When a toy truck hits a wall, this piece slides 1.6 mm rearward and frees the sprung body. Take x from the bumper's face, z from the floor. It carries the bumper at three 1.85 mm holes (y -5.1, 0 and 5.1, z 20) between x 0.6 and 3.2, and shows black through six slots at y ±17 to ±22.7, z 19.2 to 22, and a grille opening round z 29. It passes a chassis opening 9.4 wide from z 16.7 to 19.6, whose wall at x 11.5 takes the crash, and a 4.2 mm post at x 17.5. The way up to the body is a window in the chassis, x 30.4 to 35.9 and 4.6 wide. A 3.5 mm coil spring behind x 34, z 17.6, returns it with up to 3 N. It must hold a body ledge (rear edge x 31.3, top z 26.6), release it within 1 mm, then lift a 30 degree slope on the body that starts at x 33.3, z 28.9. 300,000 a year.

One moulding does four jobs here: bumper carrier, slide, latch and black backing. Acetal slides on the chassis without grease and lets the hook spring a little.

- The bar is 9 wide and 2.6 high. Its slot round the post stops it forward; shoulders ending at x 9.9 meet the chassis after 1.6.
- Three 1.7 studs go through the bumper and are melted into heads, so no screws are needed. The heads are 0.5 high from x 0.6, so they end 0.1 behind the bumper's face, and the bumper meets the wall first; heads 0.7 high would stand 0.1 proud and take the blow. The studs' tails are moulded to stand 0.8 out of their holes, which fills these heads.
- The barb's nose at x 30.6 holds the ledge by 0.7. Its upper side slopes, so the body can snap down past it.
- The crown falls rearward at 30 degrees. It meets the body's slope after 0.9 and lifts it by 0.4 over the rest of the stroke.
- The hook's stem is 2.5 x 4. A push of 3 N at the barb gives 3 × 7.4 / 4.2 = 5 MPa at its foot.
- A window in the bar lets the mould's core rise and form the underside of the barb.
- A short spigot holds the spring.

The model, in build123d:

```python
"""Trigger slide."""

import math
from build123d import *

DRAFT = 1
LEAST_DRAFT = 0.7
SLIP = 0.15  # between pieces that are staked or cemented together
BOSS_D = 4.2
CHASSIS_X0 = 11.5
CHASSIS_SCREWS = [(17.5, 0), (77, 9.6), (77, -9.6)]
BUMPER_PLAN = [(0, 10), (2.6, 15.4), (6, 29), (16, 29)]
GRILLE_SIDE = [(1.7, 18), (4.9, 40), (12, 40), (12, 18)]
VISOR = [(1.1, 26.4), (1.7, 28.8), (4.9, 29), (6.2, 30.2), (5.2, 31.2)]
STUD_HEAD, STUD_YS, STUD_Z, STUD_FACE_X = (2.4, 0.5), (-5.1, 0, 5.1), 20, 0.6  # the heads end 0.1 behind the bumper's face
STUD_D, STUD_BOSS_D, STUD_SEAT_X = 1.7, 3.2, 3.2
SLOT_YS, SLOT_W, SLOT_Z0, SLOT_Z1 = (17.6, 19.8, 22), 1.3, 19.2, 22
PLATE_X = 6.3  # the black plate behind the grille
STROKE = 1.6
BAR_Y, BAR_Z0, BAR_Z1, BAR_SHOULDER_Y = 4.5, 16.8, 19.4, 8
HOOK_X0, HOOK_X1, HOOK_Y, HOOK_BITE = 31.5, 34, 2, 0.9
CATCH_Z, CATCH_GAP, RAMP_RUN, RAMP_ANGLE = 26.6, 0.2, 1.2, 30  # the ledge in the torso, and the hook's lead-in
CATCH_LAND = 0.1  # of ledge and barb: once their lands have passed each other, the returning hook wedges the body up
LIFT_ANGLE = 30
CROWN_X = 32.3
CROWN_RUN = 1.4
RETURN_D = 3.5
RETURN_Z = 17.6
DRUM_X = 55.1
DRUM_Z = 47.5
DRUM_TILT = 20
TORSO_Z = 32
CUT, COMMON = Mode.SUBTRACT, Mode.INTERSECT
DRUM_AXIS = Vector(math.cos(math.radians(DRUM_TILT)), 0, math.sin(math.radians(DRUM_TILT)))
DRUM_FRAME = Plane((DRUM_X, 0, DRUM_Z), x_dir=(0, 1, 0), z_dir=DRUM_AXIS)


def slope(degrees):
    return math.tan(math.radians(degrees))


def level(axis, at):
    """The sketch plane square to an axis: "X", "Y" or "Z". "D" is a tilted plane that this part doesn't use."""
    return {"X": Plane.YZ.offset(at), "Y": Plane.XZ.offset(-at), "Z": Plane.XY.offset(at), "D": DRUM_FRAME.offset(at)}[axis]


def rect(u0, u1, v0, v1, radius=0):
    return [(u0, v0, radius), (u1, v0, radius), (u1, v1, radius), (u0, v1, radius)]


def about_u(half):
    """A whole outline from the half on one side of the u axis."""
    return half + [(c[0], -c[1], *c[2:]) for c in reversed(half)]


def about_v(half):
    return half + [(-c[0], *c[1:]) for c in reversed(half)]


def outline(corners, inset=0):
    """The sketch through these corners, each rounded by its radius, and moved inward by inset."""
    points = [Vector(*c[:2]) for c in corners]
    sense = math.copysign(1, sum(p.cross(q).Z for p, q in zip(points, points[1:] + points[:1])))
    turns = []
    for k, corner in enumerate(corners):
        a, b = (points[k] - points[k - 1]).normalized(), (points[(k + 1) % len(points)] - points[k]).normalized()
        point = points[k] + Vector(-a.Y - b.Y, a.X + b.X) * (sense * inset / (1 + a.dot(b)))
        if len(corner) < 3 or not corner[2]:
            turns.append([point])
            continue
        radius = max(corner[2] - inset * math.copysign(1, a.cross(b).Z * sense), 0.1)
        half = math.acos(a.dot(b)) / 2
        turns.append([point - a * radius * math.tan(half), point + (b - a).normalized() * radius * (1 / math.cos(half) - 1), point + b * radius * math.tan(half)])
    edges = []
    for turn, following in zip(turns, turns[1:] + turns[:1]):
        if len(turn) > 1:
            edges.append(Edge.make_three_point_arc(*turn))
        edges.append(Edge.make_line(turn[-1], following[0]))
    return Face(Wire(edges))


def pad(axis, corners, start, end, draft=0, inset=0, mode=Mode.ADD):
    """Extrudes an outline along an axis; with draft it narrows toward the end."""
    base = level(axis, start) * outline(corners, inset)
    if not draft:
        return extrude(base, amount=abs(end - start), dir=level(axis, end).origin - level(axis, start).origin, mode=mode)
    return loft([base, level(axis, end) * outline(corners, inset + abs(end - start) * slope(draft))], ruled=True, mode=mode)


def rod(axis, centre, d, start, end, draft=0, mode=Mode.ADD):
    """A round boss, peg or hole along an axis; with draft it narrows toward the end."""
    foot, tip = (level(axis, at).from_local_coords(centre) for at in (start, end))
    plane, length = Plane(foot, z_dir=tip - foot), abs(end - start)
    shape = Solid.make_cone(d / 2, d / 2 - length * slope(draft), length, plane) if draft else Solid.make_cylinder(d / 2, length, plane)
    return add(shape, mode=mode)


def peg(axis, centre, d, start, end, point=0.3):
    """A peg with a chamfered tip."""
    neck = end - math.copysign(point, end - start)
    rod(axis, centre, d, start, neck)
    rod(axis, centre, d, neck, end, 35)


def stake_tail(d, head):
    """How far a peg stands proud before it is melted down into its head."""
    foot, height = head
    top = foot - 2 * height * slope(30)
    return height * (foot**2 + foot * top + top**2) / (3 * d**2)


def stake(axis, centre, d, head, start, face, staked):
    """A peg through another piece as far as its face, with its head or with the tail as moulded."""
    way = math.copysign(1, face - start)
    if staked:
        rod(axis, centre, d, start, face)
        rod(axis, centre, head[0], face, face + way * head[1], 30)
    else:
        peg(axis, centre, d, start, face + way * (stake_tail(d, head) + 0.05))


def crown_z(x):
    """Height of the hook's sloping crown, with the trigger at rest."""
    return CATCH_Z + CATCH_GAP + CATCH_LAND + RAMP_RUN / slope(RAMP_ANGLE) - (x - CROWN_X) * slope(LIFT_ANGLE)


def slots(inset=0):
    return [rect(side * y - SLOT_W / 2 + inset, side * y + SLOT_W / 2 - inset, SLOT_Z0 + inset, SLOT_Z1 - inset, 0.4) for y in SLOT_YS for side in (1, -1)]


staked = True

catch, boss_x, slot_r = CATCH_Z + CATCH_GAP, CHASSIS_SCREWS[0][0], BOSS_D / 2 + 0.15
with BuildPart() as part:
    pad("X", about_v([(BAR_SHOULDER_Y, BAR_Z0 + 1.1), (13, SLOT_Z0 - 0.3), (22.9, SLOT_Z0 - 0.3), (22.9, SLOT_Z1 + 0.3), (8.4, SLOT_Z1 + 0.3), (8, 33, 1)]), PLATE_X, PLATE_X + 1.3)
    split(bisect_by=Plane((PLATE_X + 1.3, 0, BAR_Z1), z_dir=(1, 0, slope(DRAFT))), keep=Keep.BOTTOM)
    with BuildPart():  # the visor in the grille
        pad("X", about_v(VISOR), PLATE_X, 0, LEAST_DRAFT, SLIP)
        pad("Y", GRILLE_SIDE, -12, 12, inset=0.4, mode=COMMON)
    with BuildPart():  # bars in the bumper's slots
        for slot in slots(SLIP):
            pad("X", slot, PLATE_X, 0)
        pad("Z", about_u(BUMPER_PLAN), 10, 30, inset=0.3, mode=COMMON)
    for y in STUD_YS:
        rod("X", (y, STUD_Z), STUD_BOSS_D, PLATE_X, STUD_SEAT_X, DRAFT)
        stake("X", (y, STUD_Z), STUD_D, STUD_HEAD, STUD_SEAT_X, STUD_FACE_X, staked)
    pad("Z", rect(PLATE_X, HOOK_X1, -BAR_Y, BAR_Y), BAR_Z0, BAR_Z1)
    pad("Z", rect(PLATE_X, CHASSIS_X0 - STROKE, -BAR_SHOULDER_Y, BAR_SHOULDER_Y), BAR_Z0, BAR_Z1)  # these shoulders take a crash into the chassis
    pad("Z", rect(boss_x - BOSS_D / 2 - STROKE - 0.1, boss_x + BOSS_D / 2, -slot_r, slot_r, BOSS_D / 2), BAR_Z0, BAR_Z1, mode=CUT)
    pad("Z", rect(HOOK_X0 - HOOK_BITE - 0.3, HOOK_X0, -HOOK_Y - 0.3, HOOK_Y + 0.3), BAR_Z0, BAR_Z1, mode=CUT)  # the core that forms the hook comes through here
    with BuildPart():  # hook
        nose, top = HOOK_X0 - HOOK_BITE, crown_z(CROWN_X)
        crown = [(x, crown_z(x)) for x in (CROWN_X, CROWN_X + CROWN_RUN)]
        pad("Y", [(HOOK_X0, BAR_Z0), (HOOK_X0 - 0.13, catch), (nose, catch), (nose, catch + CATCH_LAND), (nose + RAMP_RUN, top), *crown, (HOOK_X1, BAR_Z1), (HOOK_X1, BAR_Z0)], -HOOK_Y, HOOK_Y)
        pad("Z", rect(20, 40, -HOOK_Y, HOOK_Y), BAR_Z0, TORSO_Z, LEAST_DRAFT, mode=COMMON)
    pad("Z", rect(HOOK_X1 - 1.5, HOOK_X1, -HOOK_Y, HOOK_Y), BAR_Z0, RETURN_Z - RETURN_D / 2)
    pad("X", rect(-1.1, 1.1, RETURN_Z - 0.6, RETURN_Z + 0.6), HOOK_X1, HOOK_X1 + 3)  # spigot of the spring

result = part.part
```
